- Joins a user's FC fibre plug to a test port, and comes off so that the port's end face can be cleaned.
- Datum: the port's front face, heights outward along its axis.
- Port: a centring spigot 4.96 mm across and 1.2 mm high; a keyhole 4 mm off axis that takes 1.5 mm of a 1.5 x 4 mm spring pin; a 2.5 mm ferrule with its tip at height 6.2.
- A threaded collar, 11.2 mm inside, slips over and clamps at height 5.5 with a lip bored 8.3 mm.
- Floating alignment sleeve: 3.2 mm outside, 7 mm long, from height 2.1. It must stay in when the part is removed. A pressed ring, 5.03 mm across, holds its lower end between heights 1.4 and 5.4.
- FC plug: M8 x 0.75 nut, 2.5 mm ferrule, key for a slot about 2.2 mm wide.
- Up to 100 N straight down on the nose; frequent plugging.
- Two per tester, 8,000 a year.

Nearly everything here is concentric, so I turn it from free-cutting brass and nickel plate it against wear.

The base is 11 mm across and 5.5 mm high, which fits the collar and gives its lip a shoulder. A 5 mm bore locates on the spigot with 0.04 mm of play and takes the pressed ring. Above it, a 3.4 mm bore leaves the sleeve free to float, and a lip bored 2.7 mm keeps it in.

The nose carries 4.2 mm of M8 thread with a 6.2 mm bore, 3.7 mm deep. Its wall is only 0.44 mm at the thread's root, but 100 N over about 8 mm² is 12 MPa. I put the thread relief below that bore, where the wall is thick.

The key slot is 2.2 mm wide and 3 mm deep. Opposite it, a 2.5 mm deep hole holds the spring pin, so the plug always meets the port at the same angle.

CAD program (FreeCAD, mm):

```python
"""Port adapter. Sits keyed on the port body, under the collar, and takes an FC plug."""

import FreeCAD as App
import Part
from FreeCAD import Vector

PIN_D = 1.5
FC_THREAD = 8
RELIEF = 1.3
RELIEF_DEPTH = 0.55
SPIGOT_D = 5
KEY_R = 4
KEY_L = 4
KEY_OUT = 1.5
SLEEVE_BORE = 3.4
LIP_BORE = 2.7
LIP_T = 0.5
HOLDER_Z = 1.4
HOLDER_L = 4
ADAPTER_D, ADAPTER_BASE, ADAPTER_NOSE, ADAPTER_H = 11, 5.5, 4.2, 13.5
FC_BORE, FC_DEPTH, KEY_SLOT = 6.2, 3.7, (2.2, 3)  # the sleeve is short, and the standard's collar round it is left off

b, c, neck, floor, seat = ADAPTER_D / 2, FC_THREAD / 2, ADAPTER_H - ADAPTER_NOSE, ADAPTER_H - FC_DEPTH, HOLDER_Z + HOLDER_L

profile = [
    (SPIGOT_D / 2 + 0.2, 0), (b - 0.2, 0), (b, 0.2), (b, ADAPTER_BASE), (c, ADAPTER_BASE),
    (c, neck - RELIEF), (c - RELIEF_DEPTH, neck - RELIEF), (c - RELIEF_DEPTH, neck), (c, neck),
    (c, ADAPTER_H - 0.4), (c - 0.4, ADAPTER_H), (FC_BORE / 2, ADAPTER_H), (FC_BORE / 2, floor),
    (LIP_BORE / 2, floor), (LIP_BORE / 2, floor - LIP_T), (SLEEVE_BORE / 2, floor - LIP_T),
    (SLEEVE_BORE / 2, seat), (SPIGOT_D / 2, seat), (SPIGOT_D / 2, 0.2),
]
outline = Part.makePolygon([Vector(r, 0, z) for r, z in profile + profile[:1]])
adapter = Part.Face(outline).revolve(Vector(0, 0, 0), Vector(0, 0, 1), 360)

key_slot = Part.makeBox(
    KEY_SLOT[0], 2 * c, KEY_SLOT[1],
    Vector(-KEY_SLOT[0] / 2, -2 * c, ADAPTER_H - KEY_SLOT[1]),
)
pin_hole = Part.makeCylinder(PIN_D / 2, KEY_L - KEY_OUT, Vector(0, KEY_R, 0))

result = adapter.cut(key_slot).cut(pin_hole)
Part.show(result)
```
